- Lit window that shows a restaurant guest which tray is theirs. It should glow as one bar, without bright dots.
- Sits in a 2.5 mm plastic wall with a window 102.4 x 20.4 mm, ends nearly half-round. Datum: the wall's back face, at the window's middle.
- A board with white LEDs faces it, 8.5 mm behind the datum. It is 50 mm long, and its middle lies 6 mm nearer the robot's front than the window's.
- Two aluminium uprights, 54 mm apart, stand on either side of that board and behind the window's ends. Their faces lie 6.5 mm behind the datum.
- Screw bosses for that board begin 14.8 mm above the middle.
- Stray light must not spread inside the pillar.
- Splashes, cleaning agents and plates knocking against the wall.
- Six per robot, 12,000 a year.

Dots vanish only if the light is scattered, so the lens is opal polycarbonate, which also stands knocks. It is injection moulded, parted at the back of its flange.

The shape is a shallow cup. The front, 102 x 20 mm, fills the window with 0.2 mm play and stops 0.8 mm short of the wall's face, so flat things strike the wall first. A round plate doesn't: the rim of one 260 mm across can reach 10 mm into a window this long, and hits the lens. The front is 1.5 mm thick.

A flange 107 x 25 mm lies on the wall's back and is taped there. That needs no screws, seals against splashes, and stays 2 mm clear of the bosses. Because it sits behind the wall, the lens can't be pushed out toward the guest. A plate's knock pushes it the other way, off its tape, and bare uprights would stop it only after 1 mm. A sheet of soft black rubber 1 mm thick fills that gap between rim and uprights, so that these take the knock.

Behind the flange the cup's rim runs on to 5.5 mm, 3 mm short of the board. It gathers the LEDs' light and keeps most of it out of the pillar. How even the bar looks is to be tested with the real LEDs.

With its LEDs on the board 8.5 mm behind the datum, the lens wouldn't glow as one bar. Its ends lie 20 and 32 mm beyond that board, but only 8.7 mm in front of it. There an LED at the board's end gives less than 3% of what it gives straight ahead. So the board's designer is asked to move the LEDs to a second board, 97 x 15 x 1 mm with half-round ends, that carries them along its whole length. Held on spacers 3 mm in front of the first and centred on the lens, it fills the cup's mouth and clears the uprights by 1 mm. LEDs 0.7 mm high then end only 4 mm from the back of the lens's front, half as far as from the first board, so dots show sooner. They must stand no more than 4 mm apart, along the board and across it; the light that reaches the front then dips by about a tenth between them, before the opal scatters it.

The first board would also let light stray. Of the light from an LED there, on the lens's middle line, about 6% would leave through the 3 mm gap, 17% would strike the bare rim and 7% would run into the flange; both are opal too and would let part of it through. The second board closes the gap but for 1 mm around its edge. The black rubber shuts the rest. It is asked of the same designer, as a sheet 102 x 20 mm with half-round ends, stuck on the second board's back and pierced only for spacers and leads, and it laps over the rim's end. Opaque white tape 5 mm wide lines the inside of the rim, from the front backward until it lies beside the second board, so that hardly any light enters rim or flange.

Until the designer agrees to the second board and the rubber, the lens fails its brief: its ends stay nearly dark, light strays into the pillar, and a plate's knock can push it off its tape. Its mould mustn't be ordered before then.

The model, in CadQuery, shows the lens alone, without tape, rubber or boards:

```python
"""Lamp lens. An opal cup: its flange is taped to the wall's back at z = 0, and its rim gathers the light of the board behind."""

import cadquery as cq

THIN_WALL = 2.5
LAMP_L = 102
LAMP_H = 20
LENS_SINK = 0.8
LENS_WALL, LENS_FLANGE, LENS_BACK = 1.5, 2.5, 5.5


def pad(plane, length, width, radius, height, draft):
    """A drafted oblong that starts on the plane and grows along its normal."""
    oblong = cq.Sketch().rect(length, width).vertices().fillet(radius)
    return cq.Workplane(plane).placeSketch(oblong).extrude(height, taper=-draft)


def lens_hollow(grow=0):
    mouth = cq.Plane((0, 0, THIN_WALL - LENS_SINK - LENS_WALL + grow), (1, 0, 0), (0, 0, -1))
    return pad(mouth, LAMP_L - 3.4 + 2 * grow, LAMP_H - 3.4 + 2 * grow, LAMP_H / 2 - 2.2 + grow, 10, 1)


down = cq.Plane((0, 0, 0), (1, 0, 0), (0, 0, -1))
lens = (
    pad(cq.Plane.XY(), LAMP_L, LAMP_H, LAMP_H / 2 - 0.5, THIN_WALL - LENS_SINK, -2)
    .union(pad(down, LAMP_L + 2 * LENS_FLANGE, LAMP_H + 2 * LENS_FLANGE, LAMP_H / 2 + 2, LENS_WALL, 2))
    .union(pad(down, LAMP_L, LAMP_H, LAMP_H / 2 - 0.5, LENS_BACK, -1))
    .cut(lens_hollow())  # white tape lines it, and the LEDs' board fills its mouth
)

result = lens
```
